At the tail of a quadcopter, one bracket should hold an antenna socket, a second antenna and the battery leads. Datum: floor plate's top face, x right, y forward from the aircraft's centre, mm.

- Posts: 6 across, 35 high, at (±9.3, -89.5). An M3 screw comes up at (0, -89.5). The floor ends at y = -94.5.
- A cross brace, its top at z = 0, spans y = -113 to -120.8.
- SMA socket, facing rearward: 6.35 thread, 8 hexagon, 2 thick. Antennas get screwed on by hand, so it must not turn.
- T antenna, lying across the tail over the brace: hub 4.2 across, 37 long; stem 2.8 across, 8 long, pointing forward.
- Two 4.4 battery leads at 4.6 pitch, undersides at z = 29.1, running rearward. A 2.5 wide cable tie near y = -83 holds them. It breaks at 80 N, the most a pull on the plug can bring.

Outdoors, -20 to 45 °C; 300 a year.

The pull on the leads is the real load, and it acts 29 mm up, so it should go straight into the posts. Two sleeves, 9.4 mm outside and 6.3 mm bore, slide over them. A yoke joins the sleeves under the leads, and the tie sits captive in its 7 mm neck. The yoke's beam is 4.6 x 3.5 mm. Even taken over the posts' full 18.6 mm pitch, 80 N gives only about 30 MPa.

Sleeves, clip and pocket in one piece suit sintered PA12, with no mould to pay for.

- Socket: a 2.4 mm wall with a hexagon pocket, 8.2 mm across flats and 2 mm deep, which stops it turning. Two side ribs brace the wall.
- Antenna: the hub snaps in from below, through a 3.8 mm throat into a 4.0 mm bore. The brace then closes most of the slot. A 3 mm slot holds the stem against sideways knocks.
- Screw: a 4 mm hole takes an M3 insert.

CAD program (OpenSCAD, mm):

```openscad
// Tail mount. In the aircraft's x and y, standing on the floor plate.

$fn = 96;
eps = 0.01;

ARM_T = 8;
PLATE_T = 3;
POST_D = 6;
Z_CLAMP = 2.2;  // underside of the aircraft's lowest plate; Z_CLAMP to Z_DECK, and LEAD_Z, are heights above the ground
Z_ARM = Z_CLAMP + PLATE_T;
Z_MAIN = Z_ARM + ARM_T;
Z_DECK = Z_MAIN + PLATE_T;
REAR_POST = [9.3, -89.5];
TAIL_SCREW_Y = -89.5;
CHAMFER = 0.3;
SLEEVE_D = 9.4;
SLEEVE_PLAY = 0.3;
TAIL_W = 19;
TAIL_DECK = 6;
TAIL_WALL_Y = -111;
TAIL_WALL_T = 2.4;
TAIL_WALL_H = 21;
TAIL_WALL_R = 5;
SMA_D = 6.35;  // standard SMA socket, 1/4-36
SMA_Z = 14.5;
SMA_FLATS = 8;
SMA_FLANGE = 2;
SMA_PLAY = 0.2;  // the hexagon pocket that keeps it from turning
SMA_BOSS = 12.4;
ANTENNA_Y = -114.6;
ANTENNA_Z = 3.2;
JAW_T = 1.2;  // the antenna clip's springy side rests 0.2 open and opens 0.4
CLIP_BORE = 4;
CLIP_THROAT = 3.8;
STEM_D = 2.8;
LEAD_D = 4.4;
LEAD_Z = 47.5;
LEAD_TIE_Y = -83.4;
YOKE_T = 3.5;  // the tail mount's anchor for the leads' tie
YOKE_W = 12;
YOKE_NECK = [7, 3];
YOKE_HEAD = 2;
YOKE_R = 0.5;
RIB_T = 1.6;

wall = TAIL_WALL_Y - TAIL_WALL_T;
end = ANTENNA_Y - CLIP_BORE / 2 - JAW_T;
top = ANTENNA_Z + CLIP_BORE / 2 + JAW_T;
height = LEAD_Z - LEAD_D / 2 - Z_DECK;
throat = CLIP_THROAT / 2;
post_y = REAR_POST[1];
neck_front = LEAD_TIE_Y + YOKE_NECK[1] / 2;
neck_rear = LEAD_TIE_Y - YOKE_NECK[1] / 2;

// Extrudes a profile drawn in y and z along x, centred
module along_x(width) {
    rotate([90, 0, 90])
        linear_extrude(width, center = true)
            children();
}

module at_posts() {
    for (side = [-1, 1])
        translate([side * REAR_POST[0], post_y, 0])
            children();
}

module body() {
    intersection() {
        along_x(TAIL_W)
            polygon([
                [post_y + 4.5, 0], [post_y + 4.5, 8], [post_y - 4.5, 8], [post_y - 4.5, TAIL_DECK],
                [TAIL_WALL_Y, TAIL_DECK], [TAIL_WALL_Y, TAIL_WALL_H], [wall, TAIL_WALL_H], [wall, top],
                [end + 1.9, top], [end, top - 1.9], [end, 0]
            ]);
        // rounds the wall's upper corners
        rotate([90, 0, 0])
            linear_extrude(-end + 1)
                hull() {
                    translate([-TAIL_W / 2, -1])
                        square([TAIL_W, 2]);
                    for (side = [-1, 1])
                        translate([side * (TAIL_W / 2 - TAIL_WALL_R), TAIL_WALL_H - TAIL_WALL_R])
                            circle(TAIL_WALL_R);
                }
    }
}

// ribs behind the socket's wall
module ribs() {
    for (side = [-1, 1])
        translate([side * (TAIL_W - RIB_T) / 2, 0, 0])
            along_x(RIB_T)
                polygon([
                    [post_y - 4.5 + eps, TAIL_DECK - eps], [post_y - 4.5 + eps, 8], [post_y - 4.5, 8],
                    [TAIL_WALL_Y, 14], [TAIL_WALL_Y - eps, 14], [TAIL_WALL_Y - eps, TAIL_DECK - eps]
                ]);
}

// pocket for the socket's hexagon
module socket_pocket() {
    translate([0, TAIL_WALL_Y + SMA_FLANGE, SMA_Z])
        rotate([90, 0, 0])
            linear_extrude(SMA_FLANGE + eps)
                difference() {
                    union() {
                        circle(SMA_BOSS / 2);
                        translate([-SMA_BOSS / 2, TAIL_DECK - SMA_Z - eps])
                            square([SMA_BOSS, SMA_Z - TAIL_DECK + eps]);
                    }
                    circle((SMA_FLATS + SMA_PLAY) / 2 / cos(30), $fn = 6);
                }
}

// yoke: the leads lie on it, and their tie is captive in its neck
module yoke() {
    translate([0, 0, height])
        mirror([0, 0, 1])
            linear_extrude(YOKE_T) {
                hull() {
                    translate([-YOKE_W / 2, neck_front])
                        square([YOKE_W, YOKE_HEAD - YOKE_R]);
                    for (side = [-1, 1])
                        translate([side * (YOKE_W / 2 - YOKE_R), neck_front + YOKE_HEAD - YOKE_R])
                            circle(YOKE_R);
                }
                translate([-YOKE_NECK[0] / 2, neck_rear - 1])
                    square([YOKE_NECK[0], YOKE_NECK[1] + 2]);
                translate([-REAR_POST[0], post_y])
                    square([2 * REAR_POST[0], neck_rear - post_y]);
            }
}

module post_bore() {
    translate([0, 0, -eps]) {
        cylinder(d = POST_D + SLEEVE_PLAY, h = height + 2 * eps);
        cylinder(r1 = POST_D / 2 + 2 * CHAMFER + eps, r2 = POST_D / 2, h = 2 * CHAMFER + eps);
    }
}

// the antenna clips in from below, and the rear brace shuts the slot
module antenna_slot() {
    along_x(2 * TAIL_W)
        translate([ANTENNA_Y, 0]) {
            translate([0, ANTENNA_Z])
                circle(CLIP_BORE / 2);
            polygon([
                [-throat, ANTENNA_Z], [-throat, 1.8], [-2.3, 0], [-2.3, -eps],
                [2.3, -eps], [2.3, 0], [throat, 1.8], [throat, ANTENNA_Z]
            ]);
        }
}

difference() {
    union() {
        body();
        ribs();
        socket_pocket();
        yoke();
        at_posts()
            cylinder(d = SLEEVE_D, h = height);
    }
    at_posts()
        post_bore();
    translate([0, TAIL_SCREW_Y, -eps])
        cylinder(r = 2, h = 6.5 + eps);  // for the M3 insert
    translate([0, wall, SMA_Z])
        rotate([90, 0, 0])
            cylinder(r = SMA_D / 2 + 0.15, h = 3 * TAIL_WALL_T, center = true);
    antenna_slot();
    translate([-(STEM_D + 0.2) / 2, ANTENNA_Y, -eps])
        cube([STEM_D + 0.2, 16, ANTENNA_Z + STEM_D / 2 + 0.1 + eps]);  // way of the antenna's stem and lead
}
```
